The front of an X-ray table needs a cover over its frame that also holds the keypad for staff standing there. Datum is the middle of the table at the height of its tilt axis, y to the rear. End covers meet it at x = ±1,055, y = -322; a floor pan closes it below at z = 27. The frame's front is at y = -410.

Above it the patient top slides to and fro. Its side rail passes at z = 209.5, or up to 5 mm lower under a patient of 200 kg, and should leave a finger's gap of 25 mm. Beyond x = ±890 its end parts pass at z = 159.5. A drawer handle comes out over the middle at z = 184. The keypad plate is 300 x 60 mm, centred at x = -187, with a 230 x 44 mm board under it. Frame ribs behind the cover carry people who lean on it. Four brackets, glued behind its front wall, fasten it to the frame. Nothing may stand in front of y = -600. It is wiped with disinfectant; 200 a year.

One seamless piece over two metres long, 200 times a year, suits vacuum-formed ABS with a 3 mm wall. The form leaves toward the rear, so roof and ends have 1.5° of draft, and edges are rounded by 8 mm or more.

The height follows what passes above. Between x = ±880 the roof rises to 179 mm at its rear edge, which leaves 30 mm under the rail and nearly 5 mm under the drawer handle. Outside that it drops to 156 mm, to let the end parts by.

Under a heavy patient the rail comes down by up to 5 mm. That leaves 209.5 - 5 - 179.3 = 25.2 mm at the roof's rear edge, just enough for the finger's gap. With HUMP_Z at 177 mm it would be 24 mm, 1 mm short, so HUMP_Z is 176 mm. APRON_EDGE, the height of the roof's front edge, is 152 mm: that keeps it 24 mm below HUMP_Z, as the model's roundings at x = ±880 fail with 23 mm. I ask the frame's designer to lower the ribs' upper edges by 1 mm too, along the slope as well, so that the cover still clears them. The model below doesn't include the ribs.

The front wall stands at y = -478. From it the roof climbs at 40°, an angle that can be read while standing, but that slope is only 37 mm long, too short for the keypad. I therefore bring the wall forward by 60 mm round the keypad, which stretches the slope to about 116 mm. An opening of 288 x 48 mm is routed there: the board passes, and the plate keeps a 6 mm rim to be glued on.

The model, in build123d:

```python
"""Apron."""

import math
from functools import cache
from build123d import *

def pair(half, middle=0):
    return [middle - half, middle + half]


def tan(angle):
    return math.tan(math.radians(angle))


APRON_X, APRON_Y, APRON_SEAM, APRON_R = 1055, -478, -322, 45
APRON_FOOT, APRON_EDGE, APRON_SLOPE, HUMP_X, HUMP_Z = 28, 152, 40, 880, 176  # HUMP_Z sets the gap under the top's side rail; APRON_EDGE stays 24 below it, for the roundings at the hump's ends
APRON_WALL = 3
APRON_ROUND = 8
APRON_DRAFT = 1.5
KEYPAD_X, BULGE, BULGE_FLAT, BULGE_FOOT, BULGE_R = -187, 60, 162, 243, 60
KEYPAD_WINDOW = (288, 48)
KEYPAD_Y = -507
TOP_L = 2100
TOP_W = 880


def block(x, y, z, mode=Mode.ADD):
    """A box between two values on each axis."""
    with Locations((sum(x) / 2, sum(y) / 2, sum(z) / 2)):
        Box(abs(x[1] - x[0]), abs(y[1] - y[0]), abs(z[1] - z[0]), mode=mode)


def outline(points, radius=0, mode=Mode.ADD):
    """A polygon with rounded corners; a third number is a corner's own radius."""
    corners = [p[:2] for p in points]
    if sum(a[0] * b[1] - a[1] * b[0] for a, b in zip(corners, corners[1:] + corners[:1])) < 0:
        corners.reverse()
    face = Face(Wire.make_polygon([(*p, 0) for p in corners]))
    for p in points:
        if r := p[2] if len(p) > 2 else radius:
            face = face.fillet_2d(r, [face.vertices().sort_by_distance((*p[:2], 0))[0]])
    add(face, mode=mode)


def inset(points, distance):
    """An open polyline moved to its left, with mitred corners."""
    ways = [(Vector(*b[:2]) - Vector(*a[:2])).normalized() for a, b in zip(points, points[1:])]
    normals = [Vector(-w.Y, w.X) for w in [ways[0], *ways, ways[-1]]]
    moved = [Vector(*p[:2]) + (m + n) * (distance / (1 + m.dot(n))) for p, m, n in zip(points, normals, normals[1:])]
    return [(p.X, p.Y) for p in moved]


def apron_plan(grow):
    """The apron's wall seen from above, from the left seam round the keypad's bulge to the right seam."""
    corner, rear = APRON_X - (APRON_SEAM - APRON_Y) * tan(APRON_DRAFT), APRON_X + 30 * tan(APRON_DRAFT)
    line = [(-rear, APRON_SEAM + 30), (-corner, APRON_Y), (KEYPAD_X - BULGE_FOOT, APRON_Y), (KEYPAD_X - BULGE_FLAT, APRON_Y - BULGE),
            (KEYPAD_X + BULGE_FLAT, APRON_Y - BULGE), (KEYPAD_X + BULGE_FOOT, APRON_Y), (corner, APRON_Y), (rear, APRON_SEAM + 30)]
    radii = [0, APRON_R + grow, BULGE_R - grow, BULGE_R + grow, BULGE_R + grow, BULGE_R - grow, APRON_R + grow, 0]
    return [(*p, r) for p, r in zip(inset(line, -grow), radii)]


def apron_roof(rear, front):
    """The apron's upper face between two depths, over the hump."""
    hump = APRON_Y + (HUMP_Z - APRON_EDGE) / tan(APRON_SLOPE)
    return [(rear, HUMP_Z + (rear - hump) * tan(APRON_DRAFT)), (hump, HUMP_Z), (front, APRON_EDGE + (front - APRON_Y) * tan(APRON_SLOPE))]


@cache
def apron_form(wall):
    """All that lies inside the apron, less a wall; it runs on past the seam and the lower edge."""
    plan, floor, rear = apron_plan(-wall), APRON_FOOT - 20, APRON_SEAM + 20
    roof = inset(apron_roof(rear, APRON_Y - 60), wall)
    ledge = inset([(rear, APRON_EDGE + (rear - APRON_Y) * tan(APRON_DRAFT)), (APRON_Y - 60, APRON_EDGE - 60 * tan(APRON_DRAFT))], wall)
    parts = []
    for top, walls in (([roof[0], (*roof[1], 40 - wall), roof[2]], [(wall - HUMP_X - 5, rear + 10), (wall - HUMP_X, APRON_Y + wall), *plan[2:6], (HUMP_X - wall, APRON_Y + wall), (HUMP_X + 5 - wall, rear + 10)]),
                       (ledge, [*plan[:2], (20 - HUMP_X, APRON_Y + wall), (20 - HUMP_X, rear + 10)])):
        with BuildPart() as form:
            with BuildSketch(Plane.XY.offset(floor - 15)):
                outline(walls)
            extrude(amount=2 * HUMP_Z)
            with BuildSketch(Plane.YZ):
                outline([(rear, floor - 15), (rear, top[0][1]), *top[1:], (top[-1][0], floor)])
            extrude(amount=2 * APRON_X, both=True, mode=Mode.INTERSECT)
            upper = [f for f in form.faces() if f.normal_at().Z > 0.5]
            rim = [e for f in upper for e in f.edges() if sum(e in g.edges() for g in upper) == 1 and e.center().Y < rear - 1 and abs(e.center().X - 20 + HUMP_X) > 1]
            fillet(rim, APRON_ROUND - wall)
        parts.append(form.part)
    with BuildPart() as form:
        add([*parts, mirror(parts[1], Plane.YZ, mode=Mode.PRIVATE)])
        fillet([e for e in form.edges() if e.length > 50 and math.hypot(abs(e.center().X) - HUMP_X, e.center().Z - APRON_EDGE) < 6], APRON_ROUND + wall)
    return form.part


KEYPAD = Pos(KEYPAD_X, KEYPAD_Y, APRON_EDGE + (KEYPAD_Y - APRON_Y) * tan(APRON_SLOPE)) * Rot(APRON_SLOPE, 0, 0)

with BuildPart() as apron:
    add(apron_form(0))
    add(apron_form(APRON_WALL), mode=Mode.SUBTRACT)
    block(pair(TOP_L), (-TOP_W, APRON_SEAM), (APRON_FOOT, 2 * HUMP_Z), Mode.INTERSECT)
    with BuildSketch(Plane(KEYPAD)):  # opening under the keypad
        RectangleRounded(*KEYPAD_WINDOW, 3)
    extrude(amount=2 * APRON_WALL, both=True, mode=Mode.SUBTRACT)

result = apron.part
```
